Each track wheel of a building-block robot needs a spacer on either side, to keep it midway between two beams. The gap from the wheel's hub to the beam's face is 5.2 mm. The wheel's shaft is square, 4.95 mm across flats and 5.9 over its rounded corners, with a rib on two flats that makes 5.1 mm. The beam's hole is counterbored to 7.2 mm, and the spacer rubs on the face round it at 100 rpm, dry, with a few newtons of side push. Children slide it on by hand, either way round. We use 160,000 a year.

A loose spacer could rub on both wheel and beam. This one has a square bore, 5 mm across flats, and turns with the shaft, so only one face rubs. The shaft's ribs grip it by 0.1 mm and hold it in place.

The outside is 9 mm. After a 0.4 mm chamfer the end face is still 8.2 mm across, which bridges the 7.2 mm counterbore; an end face under 7.2 mm would sink into it. At 4.8 mm long it leaves 0.4 mm of play in the gap.

Both ends are alike, with a lead-in at each mouth, so it can't be fitted wrongly. The load is slight, so ABS will do. The shape has no undercut and comes from a plain two-plate mould with many cavities.

CAD program (CadQuery, mm):

```python
"""Bush."""

import cadquery as cq

AXLE_FLATS, AXLE_D, AXLE_TIGHT = 5, 5.9, 0.01
LEAD_IN = 0.4
BUSH_D, BUSH_L = 9, 4.8


def turned(*profile):
    """A solid of revolution about z through the points (r, z)."""
    return cq.Workplane("XZ").polyline(profile).close().revolve(360, (0, 0, 0), (0, 1, 0))


def square_bar(start, end):
    """The square hole with round corners that locks an axle."""
    plane = cq.Workplane("XY", origin=(0, 0, start))
    bar = plane.circle((AXLE_D - AXLE_TIGHT) / 2).extrude(end - start)
    return bar.intersect(plane.rect(AXLE_FLATS, AXLE_FLATS).extrude(end - start))


def axle_hole(start, end):
    """A square hole along z with a lead-in at each mouth."""
    r = AXLE_FLATS / 2 - 0.2
    return square_bar(start, end).union(
        turned(
            (0, start),
            (r + 1.5 * LEAD_IN, start),
            (r, start + 1.5 * LEAD_IN),
            (r, end - 1.5 * LEAD_IN),
            (r + 1.5 * LEAD_IN, end),
            (0, end),
        )
    )


result = (
    cq.Workplane("XY", origin=(0, 0, -BUSH_L / 2))
    .circle(BUSH_D / 2)
    .extrude(BUSH_L)
    .edges("%CIRCLE")
    .chamfer(LEAD_IN)
    .cut(axle_hole(-BUSH_L / 2, BUSH_L / 2))
)
```
